Lower deck of a survey drone's centre frame, 100 a year. Datum: frame centre, x right, y aft, mm; all points are mirrored at −x.

- Arm pivots: 6 × 2.3 spigots at 106,−171 and 90,171, each pushing sideways with 520 N.
- Lock pins: 8 mm tips, 38 from each pivot. Open arms point 36° forward (front) or aft (rear) of x, and fold 114° and 128° toward the waist. The sprung tips ride on the plate.
- M3, arm stops: 107.1,−194.4; 91.1,194.4; 96.7,−128.1; 69.6,101.7.
- M3, walls: 33,−166; 30,−109; 30,−35; 46,−21; 50,62; 53,153; 30,158.5.
- M3, circuit board, cooled from below: 37,25; 37,115.
- M3, posts and nose: 75,−181; 0,−175; 60,172; 57,−12; 57,50; 57,114; 24,−168; 24,−134.
- Aerial studs, 6 mm: 61,145; 0,−95.
- Grommets, 12 mm: 80,−115; 0,−112.
- Tenons, 14 × 2.5: 25,−59.25.
- Battery packs slide beneath.
- Folded motor blocks fill x > 53.5 from y = −95 to −22.

The plate has to place many holes accurately and carry load in its own plane, so it is flat 2.5 mm phenolic laminate, routed in one setting. A pivot spigot bears on its hole with 520 / (6 × 2.3) = 38 MPa.

The outline follows the lock pins. Each wing is wide enough to lie under the tip's whole arc, so the sprung tip never drops off an edge. The open-arm hole is a close 8 mm and sets the arm's angle. The folded hole is 8.3 mm, because there the arm already lies against its stop.

The waist is at most 53 mm wide each side, just clear of the folded motor blocks, and 40 mm over its front part. Screws for stops, walls and board are countersunk from below, so the packs slide under a smooth face. The mortises have round corner reliefs, since a router can't cut a square corner. Four windows under the circuit board let air reach it, and others save mass.

CAD program (CadQuery, mm):

```python
"""Bottom plate."""

from math import sin, tan
import cadquery as cq

SIDES = (-1, 1)
CLEAR = {2: 2.4, 3: 3.4, 4: 4.5, 6: 6.6}
SINK_D = 6.8
ARM_Z = 447
PLATE = 2.5
WAIST_X = 53
NOTCH_Y = (-103, -41, -20)  # the folded rear motor blocks nest here
FRONT_WING = [(0, -180, 400), (149, -207, 10), (147.5, -185, 1.5), (135, -178, 6), (123, -150, 15), (125, -125, 8), (108, -120, 10), (88, NOTCH_Y[0], 15)]
REAR_WING = [(WAIST_X, NOTCH_Y[2], 1.5), (65, -18, 4), (67, 15, 80), (86, 105, 40), (100, 125, 10), (103, 148, 15), (119, 178, 6), (131.5, 185, 1.5), (133, 205, 10), (92, 203, 30), (0, 160, 100)]
FRONT_TRACK, REAR_TRACK = [(151, -150, 30), (122, -121, 20)], [(104, 125, 10), (134, 150, 30)]  # the bottom plate lies under each lock pin's whole arc
DECK_WAIST = [(40, NOTCH_Y[0], 8), (40, NOTCH_Y[1], 8), (WAIST_X, NOTCH_Y[1], 4), (WAIST_X, NOTCH_Y[2], 1.5), (63, -18, 4), (63, 70, 40), (86, 105, 40)]
DECK_WINDOW_R, PILOT_WINDOW, PILOT_WINDOW_Y = 6, (28, 30), -36
DECK_WINDOWS = [((63, -148), (48, 40)), ((35, 2), (14, 30)), ((72, 122), (18, 22)), ((25, 135), (34, 15))]  # on each side
BOARD_WINDOW, BOARD_WINDOW_PITCH = (36, 34), (42, 40)  # air for the board
SPACER_D = 6
FRONT_COLUMNS = [(-75, -181), (0, -175), (75, -181)]
REAR_COLUMNS = [(-60, 172), (60, 172)]
WAIST_SCREW = (46, -21)
SIDE_WALL = [(33, -166), (30, -109), (30, -35), WAIST_SCREW, (50, 62), (53, 153)]  # the right one's screws
REAR_WALL_Y = 165
REAR_WALL_T = 3.5
REAR_WALL_SCREWS = [(side * 30, REAR_WALL_Y - REAR_WALL_T - 3) for side in SIDES]  # at the rear wall's foot
TAB = 14
MORTISE_PLAY, MORTISE_RELIEF = 0.2, 1.1
LEAD_HOLE_D = 12
GEAR_LEAD_HOLE, CAMERA_LEAD_HOLE = (80, -115), (0, -112)
PIVOT = {-1: (106, -171), 1: (90, 171)}  # front and rear
SWEEP = 36
FOLD = {-1: 114, 1: 128}
FOLD_STOP_AT = {-1: 40, 1: 70}
OPEN_STOP_AT, OVERSWING = 15, 1.2  # the open stop lies so many degrees past the lock, 0.3 clear of the tube, so that the pin alone sets the arm
PARK_PLAY = 0.3  # a folded arm lies against its stop, so there the lock's holes are wider
ARM_W = 30
LOCK_AT = 38
SPIGOT_D = 6
LOCK_TIP_D = 8
CONTROL_AERIALS = [(side * 61, 145) for side in SIDES]
VIDEO_AERIAL = (0, -95)
NOSE_SCREWS = [(x * 24, y) for x in SIDES for y in (-168, -134)]
BAY_POST_X, BAY_POST_Y = 57, (-12, 50, 114)  # the bay is 108 wide and 66 high, for two packs of up to 53 x 64, or 65 without the upper strap
BAY_POSTS = [(side * BAY_POST_X, y) for side in SIDES for y in BAY_POST_Y]
PACK, PACK_PAD = (52, 172, 60), (100, 48, 3)  # six 8 Ah cells of 8.5 x 59 x 156
PACK_Y = BAY_POST_Y[-1] + SPACER_D / 2 - PACK[1]
BULKHEAD_TAB_X = 25
BULKHEAD_Y = PACK_Y - PACK_PAD[2] - PLATE / 2
BOARD_Y = 70
BOARD_SCREWS = [(x * 37, y * 45) for x in SIDES for y in SIDES]


def outline(*corners):
    """A closed wire through corners (x, y, radius)."""
    arcs = []
    for before, (x, y, radius), after in zip(corners[-1:] + corners, corners, corners[1:] + corners):
        tip = cq.Vector(x, y)
        back, ahead = (cq.Vector(before[:2]) - tip).normalized(), (cq.Vector(after[:2]) - tip).normalized()
        half = back.getAngle(ahead) / 2
        middle = tip + (back + ahead).normalized() * (radius / sin(half) - radius)
        arcs.append((tip + back * (radius / tan(half)), middle, tip + ahead * (radius / tan(half))))
    wire = cq.Workplane("XY").moveTo(arcs[-1][2].x, arcs[-1][2].y)
    for start, middle, end in arcs:
        wire = wire.lineTo(start.x, start.y).threePointArc((middle.x, middle.y), (end.x, end.y))
    return wire.close()


def both_sides(half):
    """The corners of a whole outline, from those right of the y axis."""
    return [*half, *[(-x, y, r) for x, y, r in reversed(half) if x]]


def mortise(thick=PLATE, end_play=MORTISE_PLAY):
    """For a tenon; the cutter runs out sideways at each corner."""
    length, width = TAB + end_play, thick + MORTISE_PLAY
    return (
        cq.Workplane("XY")
        .rect(length, width)
        .extrude(PLATE)
        .rarray(length - 2 * MORTISE_RELIEF, width, 2, 2)
        .circle(MORTISE_RELIEF)
        .extrude(PLATE)
    )


def windows(size, places):
    """Cutters for rounded windows."""
    return cq.Workplane("XY").pushPoints(places).rect(*size).extrude(PLATE).edges("|Z").fillet(DECK_WINDOW_R)


def arm_place(side, end, folded=0):
    x, y = PIVOT[end]
    heading = end * (SWEEP - folded)
    return cq.Location((side * x, y, ARM_Z), (0, 0, 1), heading if side > 0 else 180 - heading)


def on_arm(side, end, along, across=0, folded=0):
    """A place in plan beside an arm; across counts toward the side that it folds to."""
    return (arm_place(side, end, folded) * cq.Location((along, -side * end * across, 0))).toTuple()[0][:2]


CORNERS = [(side, end) for end in SIDES for side in SIDES]
PIVOTS = [on_arm(*c, 0) for c in CORNERS]
LOCK_HOLES, PARK_HOLES = [on_arm(*c, LOCK_AT) for c in CORNERS], [on_arm(*c, LOCK_AT, 0, FOLD[c[1]]) for c in CORNERS]
OPEN_STOPS = [on_arm(*c, OPEN_STOP_AT, -(ARM_W + SPACER_D) / 2, -OVERSWING) for c in CORNERS]
FOLD_STOPS = [on_arm(*c, FOLD_STOP_AT[c[1]], (ARM_W + SPACER_D) / 2, FOLD[c[1]]) for c in CORNERS]
STOPS, COLUMNS = OPEN_STOPS + FOLD_STOPS, FRONT_COLUMNS + REAR_COLUMNS
WALL_SCREWS = [(side * x, y) for side in SIDES for x, y in SIDE_WALL] + REAR_WALL_SCREWS
BOARD_POSTS = [(x, BOARD_Y + y) for x, y in BOARD_SCREWS]
BOTTOM_SUNK = STOPS + WALL_SCREWS + BOARD_POSTS  # countersunk from below, to leave the pack bay's ceiling smooth
HANGING_AERIALS = CONTROL_AERIALS + [VIDEO_AERIAL]
LEAD_HOLES = [(side * GEAR_LEAD_HOLE[0], GEAR_LEAD_HOLE[1]) for side in SIDES] + [CAMERA_LEAD_HOLE]

plate = outline(*both_sides(FRONT_WING[:2] + FRONT_TRACK + FRONT_WING[-2:] + DECK_WAIST + REAR_TRACK + REAR_WING[-3:])).extrude(PLATE)
for side in SIDES:
    plate = plate.cut(mortise().translate((side * BULKHEAD_TAB_X, BULKHEAD_Y, 0)))
board_windows = [(x * BOARD_WINDOW_PITCH[0] / 2, BOARD_Y + y * BOARD_WINDOW_PITCH[1] / 2) for x in SIDES for y in SIDES]
plate = plate.cut(windows(BOARD_WINDOW, board_windows))
plate = plate.cut(windows(PILOT_WINDOW, [(0, PILOT_WINDOW_Y)]))
for (x, y), size in DECK_WINDOWS:
    plate = plate.cut(windows(size, [(side * x, y) for side in SIDES]))

plate = (
    plate.faces(">Z")
    .workplane()
    .pushPoints(LOCK_HOLES)
    .hole(LOCK_TIP_D)
    .pushPoints(PARK_HOLES)
    .hole(LOCK_TIP_D + PARK_PLAY)
    .pushPoints(LEAD_HOLES)
    .hole(LEAD_HOLE_D)
    .pushPoints(PIVOTS)
    .hole(SPIGOT_D)
    .pushPoints(HANGING_AERIALS)
    .hole(CLEAR[6])
    .pushPoints(COLUMNS + BAY_POSTS + NOSE_SCREWS)
    .hole(CLEAR[3])
)
# seen from below, y runs the other way
plate = (
    plate.faces("<Z")
    .workplane()
    .pushPoints([(x, -y) for x, y in BOTTOM_SUNK])
    .cskHole(CLEAR[3], SINK_D, 90)
)

result = plate
```
